Keep the dust of a sliding ramp and its rail off the wafer that turns above them.

Plan positions are from the wafer's turning axis, x along the slide, as seen from below; heights are from the base plate's upper face.

- Slider: sweeps x = 28 to 116, y = 38 to 98, up to height 7.
- Stop blocks: height 8, at x = 40 to 48 and 102 to 110, y = 90 to 110.
- Lever: its arm's outer face is at y = 37.5. Where x is under 34, the arm rises past height 8. Its roller works at x = 81, y = 38 to 42.
- Wafer: underside at height 12, edge up to 112 mm from the axis.
- Plate: 4.5 mm through holes at (136.3, 49.9) and (80.1, 106.1), reached from below.

There is no load beyond its own weight. It comes off for service. Clean room; 300 a year, with no money for press tools.

Between the slider at 7 mm and the wafer at 12 mm there is room for a flat sheet and little else. A 2 mm sheet from height 8 to 10 leaves 1 mm below and 2 mm above, and it rests on the two stop blocks.

It is laser-cut from 5052 aluminium and anodised. At 300 a year that needs no tool, and without bends the outline can follow the moving parts closely.

The outline is about 120 x 88 mm and covers the slider's sweep, but for a 2 mm strip beside the lever's arm. Where the lever's arm comes up, the edge stays at y = 40, 2.5 mm clear of it. Further along it steps out to y = 27, over the roller and most of the ramp.

Two 7.2 mm holes take self-clinching M4 standoffs, 10 mm long. A 7.1 mm hole would be too tight, as that is the size of the standoff's barrel. Such standoffs also need 8 mm from their centres to the edge. Edges at x = 143 and y = 113 would leave only 6.7 and 6.9 mm, so they lie at x = 144.5 and y = 114.5, which gives 8.2 and 8.4 mm. The screws come from under the plate, so no screw head stands up toward the wafer.

The sides stay open, so how well it holds back dust has to be tested.

CAD program (OpenSCAD, mm):

```openscad
// Lift guard, seen from below. The origin is on the wafer's turning axis.
// z = 0 is the face toward the wafer, at height 10, and z runs down; the standoffs stand on the face at z = 2.

$fn = 96;

GUARD_SCREWS = [[136.3, 49.9], [80.1, 106.1]];
GUARD_T = 2;
STANDOFF_HOLE_D = 7.2;
GUARD = [[25, 40], [46, 40], [59, 27], [125, 27], [144.5, 46.5], [144.5, 83.5], [113.5, 114.5], [43.5, 114.5], [25, 96]];  // at least 8 from the standoffs' centres
CORNER_R = 5;

module plan() {
    difference() {
        // round the inner corner, then the outer ones
        offset(r = CORNER_R) offset(delta = -CORNER_R)
            offset(r = -CORNER_R) offset(delta = CORNER_R)
                polygon(GUARD);
        for (p = GUARD_SCREWS)
            translate(p) circle(d = STANDOFF_HOLE_D);  // for M4 self-clinching standoffs
    }
}

linear_extrude(height = GUARD_T) plan();
```
